- The running surface of a small driven wheel for boards and robots, on pavements, warehouse floors and wet yards. It must never need air.
- Carries 500 N, and passes on up to 3.2 N m in both directions.
- Rolling diameter 101.6. Width at most 42.
- It sits on a steel ring, 84 outside and 32 long, centred on the wheel's middle plane.
- A metal flange, 83 across and 2.5 thick, is screwed on each end of that ring later and must go in freely.
- The wheel may lean a few degrees on uneven ground.
- Yearly need: 20,000.

Between an 84 ring and a 101.6 tread there are 8.8 mm, too little for an air chamber, so the tyre is solid natural rubber. It is transfer moulded straight onto the primed ring. The bond has an easy task: 3.2 N m at 42 mm radius is 76 N, spread over 8,400 mm².

The tread is 38 wide with a crown radius of 38, so a leaning wheel still rolls on a full surface and not on an edge. Past the ring's ends the rubber steps in to 83.2 across, which leaves 0.1 all round the flanges.

For wet ground there is a middle groove 1.8 wide and 1.5 deep, and on each side five curved grooves repeated seven times, 1.7 wide and 1 deep at most. They are shallow enough for the tread segments of the mould to draw outward. The far side's pattern is turned by half a repeat, so the two sides don't meet the ground together.

CAD program (CadQuery, mm):

```python
"""Tyre."""

import math
import cadquery as cq

TYRE_D, TYRE_W = 101.6, 38
CROWN_R, SHOULDER_R = 38, 1.5
GROOVE_W, GROOVE_DEPTH, GROOVE_CROWN_R, GROOVE_END_R = 1.7, 1, 40, 1.1
MID_GROOVE_W, MID_GROOVE_DEPTH = 1.8, 1.5
REPEATS = 7
TREAD = {  # one repeat of one side: degrees round the tyre, mm from its middle
    "hook": [(31.5, 0), (28.5, 3), (29, 8), (32, 13), (34, 20)],
    "short stroke": [(19.5, 3), (22.5, 8), (24.5, 14.5)],
    "long stroke": [(0, 0), (6.5, 3), (13, 9), (17, 20)],
    "long sweep": [(-17, 3.5), (-5.5, 5.5), (4, 10), (9.5, 20)],
    "short sweep": [(-15.5, 9.5), (-8, 11.5), (-2.5, 20)],
}
MARK_D, MARK_DEPTH, MARK_CIRCLE, MARK_ANGLE = 2.4, 0.4, 87, 16  # round mould marks on the side walls
RING_D = 84
RING_L = 32
FLANGE_D, FLANGE_T, EDGE = 83, 2.5, 0.3
TYRE_R = TYRE_D / 2
RING_END = RING_L / 2
FLANGE_Z = RING_END + FLANGE_T
FRONT = 270


def polar(r, degrees, z=0):
    return cq.Vector(r * math.cos(math.radians(degrees)), r * math.sin(math.radians(degrees)), z)


def crown(z, top=TYRE_R, radius=CROWN_R):
    """Radius of a crowned surface at z."""
    return top - radius + math.sqrt(radius**2 - z**2)


def tread_repeat():
    """The five grooves of one repeat, as the ribs that mould them."""
    ribs = []
    for points in TREAD.values():
        run = cq.Edge.makeSpline(
            [polar(crown(z, TYRE_R - GROOVE_DEPTH + GROOVE_W / 2, GROOVE_CROWN_R), FRONT + angle, z) for angle, z in points]
        )
        path = [run]
        for k, way in ((0, -1), (1, 1)):
            if 0 < points[-k][1] < TYRE_W / 2:  # a blind end curls up out of the tread
                end = run.positionAt(k)
                ahead = run.tangentAt(k) * way
                up = ahead.cross(polar(1, FRONT + points[-k][0]).cross(ahead)).normalized()
                path.append(cq.Edge.makeTangentArc(end, ahead, end + (ahead + up) * GROOVE_END_R))
        start = run.tangentAt(0)
        x_dir = start.cross(polar(1, FRONT + points[0][0]).cross(start))
        rib = (
            cq.Workplane(cq.Plane(run.positionAt(0), x_dir, start))
            .circle(GROOVE_W / 2)
            .sweep(cq.Wire.assembleEdges(path), transition="transformed")
        )
        ribs.append(rib.val())
    return cq.Compound.makeCompound(ribs)


def make_tyre():
    """Solid rubber, bonded on the rotor ring and stepped for the covers' flanges."""
    side, pitch, step = TYRE_W / 2, 360 / REPEATS, FLANGE_D / 2 + 0.1

    # the shoulder arcs run from the crown to the side walls
    shoulder_z = side - SHOULDER_R
    shoulder_r = crown(shoulder_z, TYRE_R - SHOULDER_R, CROWN_R - SHOULDER_R)
    crown_z = shoulder_z * CROWN_R / (CROWN_R - SHOULDER_R)
    crown_r = crown(crown_z)
    half = [(step + 0.4, side), (step, FLANGE_Z - EDGE), (step, RING_END), (RING_D / 2, RING_END)]
    tyre = (
        cq.Workplane("XZ")
        .moveTo(step + 0.4, -side)
        .lineTo(shoulder_r, -side)
        .tangentArcPoint((crown_r, -crown_z), relative=False)
        .threePointArc((TYRE_R, 0), (crown_r, crown_z))
        .tangentArcPoint((shoulder_r, side), relative=False)
        .polyline([*half, *[(r, -z) for r, z in reversed(half[1:])]], includeCurrent=True)
        .close()
        .revolve(360, (0, 0), (0, 1))
    )
    mid_groove = (
        cq.Workplane("XZ")
        .pushPoints([(TYRE_R, 0)])
        .slot2D(2 * MID_GROOVE_DEPTH, MID_GROOVE_W)
        .revolve(360, (0, 0), (0, 1))
    )
    tyre = tyre.cut(mid_groove)

    near = tread_repeat()
    far = near.mirror("XY").rotate((0, 0, 0), (0, 0, 1), pitch / 2)
    ribs = [
        rib.rotate((0, 0, 0), (0, 0, 1), i * pitch)
        for i in range(REPEATS)
        for repeat in (near, far)
        for rib in repeat.Solids()
    ]
    tyre = tyre.cut(cq.Compound.makeCompound(ribs))

    for z, turn in ((side, 0), (-side, pitch / 2)):
        marks = (
            cq.Workplane("XY", origin=(0, 0, z))
            .polarArray(MARK_CIRCLE / 2, FRONT + MARK_ANGLE + turn, 360, REPEATS)
            .circle(MARK_D / 2)
            .extrude(MARK_DEPTH, both=True)
        )
        tyre = tyre.cut(marks)
    return tyre


result = make_tyre()
```
